A drone motor's rotor is guided by this pin at up to 20,000 rpm. From the rotor's lower end upward, the rotor grips it with a 2.97 mm bore from 0 to 5.4 mm; two ball bearings with 3.00 mm bores follow at 6.2 to 9.2 and 14.2 to 17.2 mm, and it must slide through both by hand. A DIN 6799 clip of size 2.3, 0.6 mm thick, lies at 17.4 to 18.0 mm and carries the 15 g rotor when it hangs at rest. A closed roof limits the pin at 19.6 mm. Propeller and magnets are both fixed to the rotor, so thrust and drive torque bypass the pin. It is exposed to damp air, and 40,000 are wanted a year.

Guiding is the whole task, so roundness and a hard surface matter more than strength. I use stainless steel 420, which hardens and resists damp, turned from bar, hardened and then ground.

One diameter, 2.99 mm, serves both fits. It is 0.02 mm over the rotor's bore, which gives the press, and 0.01 mm under the bearings', so no fitting force passes through the balls. With no step, the pins can be ground centreless, which suits 40,000 a year.

The length is 19.2 mm. That fills the rotor's bore and leaves 0.4 mm under the roof.

A groove 2.3 mm across and 0.7 mm wide gives the 0.6 mm clip 0.05 mm of room on each side. Above it, 0.95 mm of full diameter holds the clip, ample for the rotor's 0.15 N. Both ends have 0.2 mm chamfers to enter the bores.

The part in build123d (millimetres):

```python
"""Motor shaft, upright; the rotor's lower end, from which the brief measures, is at z = 51."""

from build123d import *

MOTOR_SEAT_Z = 68.2
SHAFT_D = 3
CLIP_GROOVE_D, CLIP_T, SHAFT_TOP_Z, SHAFT_LOW_Z = 2.3, 0.6, 70.2, 51  # DIN 6799
JOURNAL_D = SHAFT_D - 0.01
CLIP_Z = MOTOR_SEAT_Z + 0.2
ON_FLOOR = (Align.CENTER, Align.CENTER, Align.MIN)
GROOVE_W = CLIP_T + 0.1

with BuildPart() as part:
    with Locations((0, 0, SHAFT_LOW_Z)):
        Cylinder(JOURNAL_D / 2, SHAFT_TOP_Z - SHAFT_LOW_Z, align=ON_FLOOR)
    chamfer(part.edges().filter_by(GeomType.CIRCLE), 0.2)
    with BuildSketch(Plane.XY.offset(CLIP_Z - 0.05)):
        Circle(SHAFT_D)
        Circle(CLIP_GROOVE_D / 2, mode=Mode.SUBTRACT)
    extrude(amount=GROOVE_W, mode=Mode.SUBTRACT)

result = part.part
```
